Please design the lid that closes front and bottom of a control box on a handheld rubber extruder. There are 220 V terminals inside. A fitter must be able to take the lid off with a screwdriver and then reach them from both open sides, with no wire hanging on it. We make 1,200 a year.

Distances are from the gun's axis and the middle of the box. The box's top and ends are steel sheet, 64 mm long outside and 61.6 mm inside, and reach from 28 mm up to 28 mm down. Their front edges lie 72.2 mm out. Two earthed posts with M3 threads end level with these edges, 26.5 mm fore and aft at axis height. Behind the box is a round housing, 62 mm across.

The front also carries a 42 × 28 mm rating plate on four 2 mm rivets, spaced 36 × 22 mm and centred 1 mm down. The drill shakes the box.

Front and bottom come off together, so the lid is one L-shaped sheet with a single bend. It is laser cut from 1.21 mm DC01 steel and powder coated. Two M3 screws into the posts hold it and also earth it. The drill could shake plain screws loose, and the cover over the 220 V and its earth would go with them. So each screw has a toothed lock washer, 6 mm across, under its head, and still comes out with a screwdriver. The coating is masked 7 mm wide there, so that the teeth bite bare steel even if the washer sits a little off centre.

The front is 64 × 56 mm and lies on the edges of the box. The bottom is 60.6 mm wide and goes between the ends with 0.5 mm of play at each side. It locates the lid there, so two screws in one line are enough.

The bottom reaches inward to 16.1 mm from the axis, 0.5 mm of travel short of the round housing. It can't strike the housing before the front is seated.

At the lower corners the front is cut back to the bottom's width for a height of 3 mm. The bend takes up 2.4 mm, so the whole of it fits between the ends.

The screws get 3.4 mm holes and the rivets 2.1 mm. There is no gasket, so fine dust can get in.

The model, in build123d:

```python
"""Box lid. Front and bottom of the control box."""

from math import sqrt
from build123d import *

SHEET, BEND_R = 1.21, 1.2  # thickness and inside bend radius, for box and lid alike
BODY_D = 62
BOX_L, BOX_H, BOX_SCREW_SPAN = 64, 56, 53
STANDOFF_L = 40
BACK_PLATE_Y = -BODY_D / 2 - SHEET
BOX_FRONT = BACK_PLATE_Y - STANDOFF_L - SHEET
BOX_BACK, BOX_ENDS = [-sqrt((BODY_D / 2) ** 2 - (BOX_H / 2 - SHEET - less) ** 2) for less in (0, BEND_R)]  # where top and ends meet the housing
RATING_Z = -1
RIVET_SPAN = (36, 22)
RIVET_HOLE_D = 2.1
LID_GAP, LID_FLANGE_L, LID_SHOULDER = 0.5, BOX_L - 2 * SHEET - 1, 3  # the bottom lies between the box's ends and locates it
DOWN = (Align.CENTER, Align.CENTER, Align.MAX)

y, z = BOX_FRONT + SHEET / 2, (SHEET - BOX_H) / 2
with BuildPart() as lid:
    with BuildSketch(Plane.YZ):
        with BuildLine():
            FilletPolyline((y, BOX_H / 2), (y, z), (BOX_BACK - LID_GAP, z), radius=BEND_R + SHEET / 2)
        trace(line_width=SHEET)
    extrude(amount=BOX_L / 2, both=True)
    with Locations((0, 0, LID_SHOULDER - BOX_H / 2)), GridLocations(LID_FLANGE_L + 10, 0, 2, 1):
        Box(10, -2 * BOX_FRONT, 10, align=DOWN, mode=Mode.SUBTRACT)
    with BuildSketch(Plane.XZ.offset(-BOX_FRONT)):
        with GridLocations(BOX_SCREW_SPAN, 0, 2, 1):
            Circle(3.4 / 2)  # M3 with toothed lock washers; mask the coating 7 wide outside
        with Locations((0, RATING_Z)), GridLocations(*RIVET_SPAN, 2, 2):
            Circle(RIVET_HOLE_D / 2)
    extrude(amount=-SHEET, mode=Mode.SUBTRACT)

result = lid.part
```
